Under a drone's centre plate hangs a tray with two batteries and the cargo bay, about 10 kg in all. Four of these parts hold it.
- The plate's underside is 101.5 mm above the tray's top. Both have 4.5 mm holes for M4 screws on the same vertical line, and both are 3 mm thick.
- A touchdown at 12.3 g pulls with about 1,200 N in total; the front pair takes more, up to 450 N each.
- Towards the middle, the battery guides end 8 mm from the screw line. Outward, a cover's inner wall is 17 mm away.
- At the rear pair, that cover is held by an M3 thumb screw running fore and aft, 83 mm above the tray's top.
- One version for all four places. 40 a year.

The job is a tie bar with a thread at each end. Square 6061 bar, sawn to 101.5 mm and drilled in a jig, is the shortest way there. The flat sides also give the cross hole a square start, which round bar would not.

At 8 mm square it keeps 4 mm from the battery guides. The weakest section is at the cross hole: 8 x 8 less 3 x 8 leaves 40 mm², so 450 N gives 11 MPa. Strength is no issue; the M4 thread sets the width, with 2 mm of metal left around it.

Each end is tapped 10 mm deep in a 13 mm hole. The cross hole, M3 and right through, lies 4 mm clear of the upper one. Only the rear pair uses it, but drilling all four keeps one part on the shelf.

CAD program (build123d, mm):

```python
"""Hanger."""

from build123d import *

ARM_Z = 433
M4_CORE = 3.3
ARM_H = 45
PLATE_T = 3
SOCKET_FLOOR = 4
TAP_DEPTH, CORE_DEPTH = 10, 13
SOCKET_Z = ARM_Z - ARM_H / 2 - SOCKET_FLOOR
LOWER_Z = SOCKET_Z - PLATE_T
HANGER = 8
TRAY_Z = 299
HANGER_L = LOWER_Z - TRAY_Z - PLATE_T
COVER_SCREW_Z = 385
PACK_Z = TRAY_Z + PLATE_T
CUT = Mode.SUBTRACT
ON_BASE = (Align.CENTER, Align.CENTER, Align.MIN)
UP = (0, 0, 1)
DOWN = (0, 0, -1)
ASTERN = (-1, 0, 0)


def facing(point, way):
    """A place whose z points along way."""
    return Plane(point, z_dir=way).location


def drill(places, d, depth):
    """Holes that sink against each place's z."""
    with Locations(*places):
        Cylinder(d / 2, depth, align=(Align.CENTER, Align.CENTER, Align.MAX), mode=CUT)


def tap_m4(places):
    drill(places, 4, TAP_DEPTH)
    drill(places, M4_CORE, CORE_DEPTH)


with BuildPart() as part:
    Box(HANGER, HANGER, HANGER_L, align=ON_BASE)
    tap_m4([facing((0, 0, HANGER_L), UP), facing((0, 0, 0), DOWN)])
    drill([facing((-HANGER / 2, 0, COVER_SCREW_Z - PACK_Z), ASTERN)], 3, HANGER)

result = part.part
```
